- Keeps a robot's shoulder bracket from rubbing on the torso wall and carries the arm's tilt into that wall.
- Datum: shoulder axis, at the wall's outer face. The bracket's flat face is parallel to it, 2 mm out, and is 35 mm high.
- A 19.95 mm journal passes through on the axis. The hole in the wall is 23.1 mm, and the wall ends 17 mm below the axis.
- On the wall's inner side a 32 mm brim on the same journal takes the opposite force.
- Tilting moment: up to 6.2 N m, in short blows.
- Motion: 150° each way, at up to 400° a second.
- Indoors, no lubrication by the user.
- 400 a year.

The ring slides dry between two aluminium faces, so it is acetal, turned from bar. A plain ring needs no tool at 400 a year.

It is 1.9 mm thick in the 2 mm gap. The 0.1 mm left over keeps the joint from being clamped. The 20.1 mm bore runs free on the 19.95 mm journal.

The outside is 35 mm, the full height of the bracket, because a wider ring lowers the force. At the bottom it reaches 0.5 mm past the wall's edge, so there it bears only 17 mm from the axis. Against the edge of the 32 mm brim, 6.2 N m becomes 6.2 / (0.017 + 0.016), about 188 N. The face on the wall, from 23.1 to 35 mm without that strip, has 540 mm². Even if only a quarter of it bears, the pressure is 1.4 N/mm².

CAD program (build123d, mm):

```python
"""Thrust ring. Between side wall and shoulder yoke."""

from build123d import *

THRUST_BORE = 20.1
THRUST_D = 35
YOKE_GAP = 2
THRUST_RING_T = YOKE_GAP - 0.1  # runs free between wall and yoke


def contour(*corners):
    """A closed outline through corners (x, y), or (x, y, radius) where it is rounded."""
    points = [c[:2] for c in corners]
    if sum(a[0] * b[1] - b[0] * a[1] for a, b in zip(points, points[1:] + points[:1])) < 0:
        points.reverse()
    with BuildSketch() as outline:
        Polygon(*points, align=None)
        for x, y, radius in (c for c in corners if len(c) == 3):
            fillet(outline.vertices().sort_by_distance((x, y, 0))[0], radius)
    return outline.sketch


def turned(*profile):
    """The solid of revolution about z through corners (radius, z)."""
    with BuildPart() as part:
        revolve(Plane.XZ * contour(*profile), Axis.Z)
    return part.part


bore = THRUST_BORE
outside = THRUST_D
high = THRUST_RING_T
low = 0

result = turned((bore / 2, low), (outside / 2, low), (outside / 2, high), (bore / 2, high))
```
